Two ladders form a folding climbing frame for small children, and one of these joins them on each side: 40,000 a year. Take the pivot as origin with the frame open, x toward the swinging ladder, y up.

The pivot is an 8 mm barrel. The fixed ladder's rail lies against the inner face on two more 8 mm barrels, at (-63.0, 33.3) and (-102.1, -58.8); its top is rounded to 35 mm about the upper one.

A 6 mm stud on the swinging ladder moves on a 63 mm radius, from 23 degrees behind straight down to 23 degrees in front. The part must guide it and stop it at both ends. The front stop takes up to 2,000 N. A knob boss outside and a washer inside, both 18 mm across, clamp the part there with about 860 N.

Above the rails, children need a handhold and adults a grip to carry 5.5 kg. Stay within 280 mm above the pivot.

One shape can serve both sides if every feature goes right through, so I rout it from flat 15 mm plywood. Crossed plies also keep the handle's rim from splitting along the grain.

The stud runs in a 6.5 mm slot on the 63 mm arc. The slot's ends are set so that the 6 mm stud touches at exactly 46 degrees of travel. At the front it bears with 2,000 / (6 × 15) = 22 MPa, against roughly 40 for plywood, and the nearest edge is about 19 mm away. The 18 mm boss and washer bridge the slot easily.

The three barrels get 8.2 mm holes. The D-shaped handle opening, 116 × 80 mm, starts 69 mm above the pivot, just over the rail's top at 68.3 mm, so the rail does not block the hand. Its rim is 26 mm deep at the top.

The outline is a B, 190 × 267 mm, reaching 175 mm above the pivot. Its edges and the handle's are rounded to 1.5 mm, and inside corners keep the cutter's 3 mm radius.

The model, in FreeCAD:

```python
"""Hinge plate."""

import math

import FreeCAD as App
import Part
from FreeCAD import Vector

PLY = 15
EDGE_R = 1.5
LEAN = 23  # of each ladder when open
OPENING = 2 * LEAN
RAIL_W = 70
RAIL_GAP = 1  # between the folded rails, and round the top of the swing rail as it turns
RAIL_STEP = RAIL_W + RAIL_GAP
BOLT_PITCH = 100
PIVOT_DROP = 6  # below the upper bolt
LOCK_RADIUS = 63  # pivot to knob
SLEEVE_D = 8  # barrel of an M6 sleeve nut
SLEEVE_HOLE = SLEEVE_D + 0.2
PLATE_H = 267
PIVOT_AT = (125, 92)
CORNER_R = 18
LOWER_LOBE_X, LOWER_LOBE_R = 117, 73
UPPER_LOBE_X, UPPER_LOBE_R = 112, 66
HANDLE_X, HANDLE_Y = 30, 161
HANDLE_W, HANDLE_H = 116, 80
INSIDE_R = 3  # the cutter's corner in notch and handle
SLOT_W = 6.5
THREAD = 6
LEANING = App.Rotation(Vector(0, 0, 1), -LEAN)
PLATE_HOLES = [
    Vector(0, 0, 0),
    *(LEANING.multVec(Vector(-RAIL_STEP, PIVOT_DROP - drop, 0)) for drop in (0, BOLT_PITCH)),
]


def line(start, end):
    return Part.LineSegment(start, end).toShape()


def arc(start, middle, end):
    return Part.Arc(start, middle, end).toShape()


def corner(x, y, radius, start):
    """A quarter turn anticlockwise about (x, y)."""
    centre = Vector(x, y, 0)
    return arc(*(centre + polar(radius, start + turn) for turn in (0, 45, 90)))


def plate_outline():
    """The B with its handle opening, about the pivot."""
    lower = Vector(LOWER_LOBE_X, LOWER_LOBE_R, 0)
    upper = Vector(UPPER_LOBE_X, PLATE_H - UPPER_LOBE_R, 0)

    # the notch's arc touches both lobes
    span = (upper - lower).Length
    up = (upper - lower).normalize()
    out = Vector(up.y, -up.x, 0)
    lower_reach, upper_reach = LOWER_LOBE_R + INSIDE_R, UPPER_LOBE_R + INSIDE_R
    along = (span**2 + lower_reach**2 - upper_reach**2) / (2 * span)
    notch = lower + up * along + out * math.sqrt(lower_reach**2 - along**2)
    notch_start = lower + (notch - lower).normalize() * LOWER_LOBE_R
    notch_end = upper + (notch - upper).normalize() * UPPER_LOBE_R

    outline = Part.Wire([
        line(Vector(CORNER_R, 0, 0), Vector(LOWER_LOBE_X, 0, 0)),
        arc(Vector(LOWER_LOBE_X, 0, 0), lower + Vector(LOWER_LOBE_R, 0, 0), notch_start),
        arc(notch_start, notch - out * INSIDE_R, notch_end),
        arc(notch_end, upper + Vector(UPPER_LOBE_R, 0, 0), Vector(UPPER_LOBE_X, PLATE_H, 0)),
        line(Vector(UPPER_LOBE_X, PLATE_H, 0), Vector(CORNER_R, PLATE_H, 0)),
        corner(CORNER_R, PLATE_H - CORNER_R, CORNER_R, 90),
        line(Vector(0, PLATE_H - CORNER_R, 0), Vector(0, CORNER_R, 0)),
        corner(CORNER_R, CORNER_R, CORNER_R, 180),
    ])

    handle_start = HANDLE_X + INSIDE_R
    handle_end = HANDLE_X + HANDLE_W - HANDLE_H / 2
    handle_top = HANDLE_Y + HANDLE_H
    handle = Part.Wire([
        line(Vector(handle_start, HANDLE_Y, 0), Vector(handle_end, HANDLE_Y, 0)),
        arc(
            Vector(handle_end, HANDLE_Y, 0),
            Vector(HANDLE_X + HANDLE_W, HANDLE_Y + HANDLE_H / 2, 0),
            Vector(handle_end, handle_top, 0),
        ),
        line(Vector(handle_end, handle_top, 0), Vector(handle_start, handle_top, 0)),
        corner(handle_start, handle_top - INSIDE_R, INSIDE_R, 90),
        line(Vector(HANDLE_X, handle_top - INSIDE_R, 0), Vector(HANDLE_X, HANDLE_Y + INSIDE_R, 0)),
        corner(handle_start, HANDLE_Y + INSIDE_R, INSIDE_R, 180),
    ])

    face = Part.Face(outline).cut(Part.Face(handle)).Faces[0]
    return face.translated(Vector(-PIVOT_AT[0], -PIVOT_AT[1], 0))


def polar(radius, angle):
    return Vector(radius * math.cos(math.radians(angle)), radius * math.sin(math.radians(angle)), 0)


def lock_slot():
    """An arc about the pivot, whose ends stop the stud when folded and when open."""
    play = (SLOT_W - THREAD) / 2 / math.radians(LOCK_RADIUS)
    start = -90 - LEAN + play
    end = start + OPENING - 2 * play
    inner, outer = LOCK_RADIUS - SLOT_W / 2, LOCK_RADIUS + SLOT_W / 2
    start_tip = polar(LOCK_RADIUS, start) + polar(SLOT_W / 2, start - 90)
    end_tip = polar(LOCK_RADIUS, end) + polar(SLOT_W / 2, end + 90)
    return Part.Face(Part.Wire([
        arc(polar(outer, start), polar(outer, -90), polar(outer, end)),
        arc(polar(outer, end), end_tip, polar(inner, end)),
        arc(polar(inner, end), polar(inner, -90), polar(inner, start)),
        arc(polar(inner, start), start_tip, polar(outer, start)),
    ]))


plate = plate_outline().extrude(Vector(0, 0, PLY))
rims = [edge for edge in plate.Edges if edge.BoundBox.ZLength < PLY / 2]
plate = plate.makeFillet(EDGE_R, rims)
plate = plate.cut(lock_slot().extrude(Vector(0, 0, PLY)))
for point in PLATE_HOLES:
    plate = plate.cut(Part.makeCylinder(SLEEVE_HOLE / 2, PLY, point))

result = plate
Part.show(result)
```
